A small lamp shines outward from the nose of each of a drone's six motor pods, so the pilot can see the machine in poor light. The nose is a cylinder of radius 58 mm about the rotor's axis, with a window 38 mm wide and 14 mm high, open at the bottom, where a gasket closes it. The light comes from a flat circuit board, 42 x 13 mm, which stands upright behind the window with its face 47 mm from the rotor's axis and needs to be carried by this part. The part should lie flush with the nose and let the light through. It meets crop spray, sun, knocks in the van and -10 to 70 °C. We use 1,200 a year.

Clear, tough and good for 70 °C points to polycarbonate. It must be a UV-stabilised grade, as the plain one yellows and turns brittle in the sun. Solvents in some crop sprays can craze it, so the lens is rinsed with clean water after spraying. At 1,200 a year, a piece this small pays for a simple mould.

The outside follows the nose at radius 58, so nothing stands proud. The pane is 2.5 mm thick and curved to match. At each side a foot, nearly 2.5 mm wide, runs straight back to 47 mm from the axis. The board is glued across the two feet, which leaves room for its lights between board and pane. Pane and feet form one channel of nearly even thickness, so it cools evenly. The two inside corners where the feet meet the pane have a radius of 1 mm, as polycarbonate cracks easily from a sharp corner: with only 0.2 mm, a knock would stress them nearly twice as much.

The lens is 37.9 mm wide and 13.9 mm high, which leaves 0.1 mm in the window for glue. All walls taper from the middle toward top and bottom by 0.08 mm. The mould parts at that middle line and needs no slides, and the gate sits on a foot, out of the light.

The part in FreeCAD (millimetres):

```python
"""Lamp lens. A curved pane in the nose's window, with two feet that carry the lamp board; drafted both ways from its middle.

The rotor's axis is z, and +x points out through the window. z = 0 is the lens's middle, which sits 17.05 below
the axis of the arm's tube; POD_BOTTOM and WINDOW_TOP are heights from that axis."""

import math

import FreeCAD as App
import Part
from FreeCAD import Vector

NOSE_R = 58
POD_BOTTOM = -24
WINDOW_W = 38
WINDOW_TOP = -10
LAMP_X = 47
LENS_H = WINDOW_TOP - POD_BOTTOM - 0.1


def lens_plan(inset, z):
    hollow_r = NOSE_R - 2.5 + inset
    hollow_y = (WINDOW_W - 5) / 2 + inset
    fillet_r = 1 + inset  # polycarbonate cracks from sharp inside corners
    fillet_y = hollow_y - fillet_r
    fillet_x = math.sqrt((hollow_r - fillet_r) ** 2 - fillet_y ** 2)
    angle = math.atan2(fillet_y, fillet_x)
    middle = (angle + math.pi / 2) / 2
    mid_x = fillet_x + fillet_r * math.cos(middle)
    mid_y = fillet_y + fillet_r * math.sin(middle)
    end_x = hollow_r * math.cos(angle)
    end_y = hollow_r * math.sin(angle)

    outer_r = NOSE_R - inset
    outer_y = (WINDOW_W - 0.1) / 2 - inset
    outer_x = math.sqrt(outer_r ** 2 - outer_y ** 2)
    foot_x = LAMP_X + inset

    def line(*points):
        return Part.LineSegment(*[Vector(x, y, z) for x, y in points]).toShape()

    def arc(*points):
        return Part.Arc(*[Vector(x, y, z) for x, y in points]).toShape()

    return Part.Wire([
        line((foot_x, -outer_y), (outer_x, -outer_y)),
        arc((outer_x, -outer_y), (outer_r, 0), (outer_x, outer_y)),
        line((outer_x, outer_y), (foot_x, outer_y)),
        line((foot_x, outer_y), (foot_x, hollow_y)),
        line((foot_x, hollow_y), (fillet_x, hollow_y)),
        arc((fillet_x, hollow_y), (mid_x, mid_y), (end_x, end_y)),
        arc((end_x, end_y), (hollow_r, 0), (end_x, -end_y)),
        arc((end_x, -end_y), (mid_x, -mid_y), (fillet_x, -hollow_y)),
        line((fillet_x, -hollow_y), (foot_x, -hollow_y)),
        line((foot_x, -hollow_y), (foot_x, -outer_y)),
    ])


lens = Part.makeLoft([lens_plan(0.08 * abs(k), k * LENS_H / 2) for k in (-1, 0, 1)], True, True)

result = lens
Part.show(result)
```
